Turning a 70 mm ball inside a water valve by a hand lever is this part's job, with up to 25 N·m and 10.3 bar behind it. Heights are from the ball's centre. The ball has a slot 8.2 mm wide, square to its bore, with its floor at 29.5 mm. The housing has a 20 mm recess up to 39.5 mm, with a 1.5 mm thrust washer (14.1 mm bore, 19 mm outside) at its top, then a 14.25 mm bore up to 43 mm, then packing and a gland with a 14.25 mm bore up to 64 mm. The lever, 4 mm thick, lies at 64.5 mm; its 12.9 mm hole has two flats 9.65 mm apart, parallel to its arm, and a 1/2-20 UNF nut 11.1 mm high clamps it. The arm must lie along the ball's bore. The stem must never be blown out, even with lever and gland removed. 12,000 a year.

Safety decides the layout: the stem goes in from inside the housing, and an 18 mm collar, 35.5 to 38 mm from the ball's centre, cannot pass the 14.25 mm bore. Pressure pushes it out with 1.03 × π × 7² = 159 N, which the thrust washer takes.

It is turned from 18 mm brass C360 bar, so the collar keeps the bar's own size, and the flats are milled. The shaft is 14 mm, smooth through the packing.

At the foot, a tang 8 mm thick and up to 14 mm wide enters the slot with 0.2 mm of play and stays 0.5 mm off its floor. It is the weakest section: 24.8 N·m over about 0.23 × 14 × 8² = 206 mm³ gives 120 MPa in shear, which drawn brass bears.

Above 64.5 mm the stem drops to 12.7 mm for the nut's thread, with flats 9.5 mm apart. The step carries the lever and the flats take its torque. They stand square to the tang's faces, so that the arm lies along the ball's bore.

The model, in CadQuery:

```python
"""Valve stem."""

import cadquery as cq

STUD_D = 12.7
STUD_PITCH = 25.4 / 20
TANG_Z = 30
TANG_W = 8
STEM_COLLAR_Z = 35.5
STEM_COLLAR_D = 18
THRUST_Z = 38
STEM_D = 14
LEVER_Z, STEM_TOP, STEM_FLATS = 64.5, 78.5, 9.5

STEM_UPPER = [(STUD_D / 2 - 0.7 * STUD_PITCH, STEM_TOP), (STUD_D / 2, STEM_TOP - 0.7 * STUD_PITCH),
              (STUD_D / 2, LEVER_Z), (STEM_D / 2 - 0.2, LEVER_Z), (STEM_D / 2, LEVER_Z - 0.7),
              (STEM_D / 2, THRUST_Z), (STEM_COLLAR_D / 2, THRUST_Z)]
STEM_LOWER = [(STEM_D / 2 - 0.5, TANG_Z), (STEM_D / 2, TANG_Z + 0.5), (STEM_D / 2, STEM_COLLAR_Z), (STEM_COLLAR_D / 2, STEM_COLLAR_Z)]

stem = (
    cq.Workplane("XZ")
    .polyline([(0, STEM_TOP), *STEM_UPPER, *STEM_LOWER[::-1], (0, TANG_Z)])
    .close()
    .revolve(360, (0, 0, 0), (0, 1, 0))
)

flats_y = (STEM_FLATS + STEM_D) / 2
flats = (
    cq.Workplane("XY", origin=(0, 0, LEVER_Z))
    .pushPoints([(0, -flats_y), (0, flats_y)])
    .rect(STEM_D, STEM_D)
    .extrude(STEM_TOP - LEVER_Z)
)

tang_x = (TANG_W + STEM_D) / 2
tang = (
    cq.Workplane("XY", origin=(0, 0, TANG_Z))
    .pushPoints([(-tang_x, 0), (tang_x, 0)])
    .rect(STEM_D, STEM_D)
    .extrude(STEM_COLLAR_Z - TANG_Z)
)

result = stem.cut(flats).cut(tang)
```
